Users of our microplate sealer set the plate in a tray on the drawer, by hand or gripper. The tray locates the plate, keeps small spills and lifts off without tools for washing and 121 °C steam.

Datum: middle of the plate, z=0 where its base stands.

- Plate base: 127.76 x 85.48 mm.
- Adapter for some plates, loose in the tray: 110 x 74 x 14 mm, corner radius 7 mm. Its top must stand at z=12.
- Support below: a flat ring at z=-6, 88 x 96 mm outside and 64 x 72 mm inside, with spigots 3.9 mm in diameter and 4 mm high at x=±38, y=±42.
- Drawer rails: 133 mm apart, beside the tray.
- Hot platen: 130 x 90 mm, comes down to the film, which can lie as low as z=16.

Sealing takes 320 N, a stalled press 1,000 N. We need 1,000 a year.

Steam at 121 °C rules out a cheap ABS moulding, which would soften. The tray is milled from 6061-T6, whose life in steam is to be tested.

The nest is 128.5 x 86.2 mm, about 0.37 mm of play a side. Four corner posts with a 0.8 mm lead-in guide the plate. They are 15 mm high, 1 mm below the lowest film, because the platen reaches over them. Between the posts the sides are open for fingers, above a 3 mm rim. Without the adapter the tray holds 128.5 x 86.2 x 3 + 110.4 x 74.4 x 2 = 50,000 mm³, or 50 ml, the second term being the adapter's empty pocket.

The rails leave 133 mm, so the tray is 131.5 mm wide and its end walls are only 1.5 mm.

A 2 mm pocket in the 6 mm floor locates the adapter. The sockets lie outside that pocket and stop 1.5 mm short of the surface, so spills stay in. Two diagonal sockets of 4.1 mm locate the tray; the other two are 5 mm and clear.

CAD program (CadQuery, mm):

```python
"""Carrier. A rimmed tray that keeps what is spilt, and lifts off its pins to be washed."""

import cadquery as cq


def grid(xs, ys):
    return [(x, y) for x in xs for y in ys]


def four(x, y, about=(0, 0)):
    return grid((about[0] - x, about[0] + x), (about[1] - y, about[1] + y))


NEST = (128.5, 86.2)
POST_H = 15
RIM_H = 3
LEAD_IN = 0.8
GRIP_GAPS = (80, 48)
CORNER_D = 6
CARRIER = (131.5, 96, 6)
ADAPTER = (110, 74, 14)
POCKET_DEPTH = 2
POCKET, POCKET_R = (ADAPTER[0] + 0.4, ADAPTER[1] + 0.4), 6.5
PINS = four(38, 42)
SOCKETS, SOCKET_DEPTH = {4.1: PINS[::3], 5: PINS[1:3]}, 4.5  # two locate the carrier, two are clear


def block(w, l, z0, z1):
    return cq.Workplane("XY", origin=(0, 0, z0)).box(w, l, z1 - z0, centered=(True, True, False))


def nest_outline():
    x, y, r = NEST[0] / 2, NEST[1] / 2, CORNER_D / 2
    return (
        cq.Workplane("XY")  # SBS nest, corners relieved
        .moveTo(2 * r - x, -y)
        .lineTo(x - 2 * r, -y)
        .threePointArc((x - r, -y - r), (x, -y))
        .lineTo(x, y)
        .threePointArc((x - r, y + r), (x - 2 * r, y))
        .lineTo(2 * r - x, y)
        .threePointArc((r - x, y + r), (-x, y))
        .lineTo(-x, -y)
        .threePointArc((r - x, -y - r), (2 * r - x, -y))
        .close()
    )


w, l, t = CARRIER
body = block(w, l, -t, POST_H).edges("|Z").fillet(3)
body = body.cut(nest_outline().extrude(POST_H))
lip = body.faces(">Z").val().innerWires()[0].Edges()
body = body.newObject(lip).chamfer(LEAD_IN)
body = body.cut(block(w, GRIP_GAPS[1], RIM_H, POST_H))  # sides open to fingers or a gripper
body = body.cut(block(GRIP_GAPS[0], l, RIM_H, POST_H))
body = body.cut(block(*POCKET, -POCKET_DEPTH, 0).edges("|Z").fillet(POCKET_R))
for d, at in SOCKETS.items():
    body = body.cut(
        cq.Workplane("XY", origin=(0, 0, -t)).pushPoints(at).circle(d / 2).extrude(SOCKET_DEPTH)
    )

result = body
```
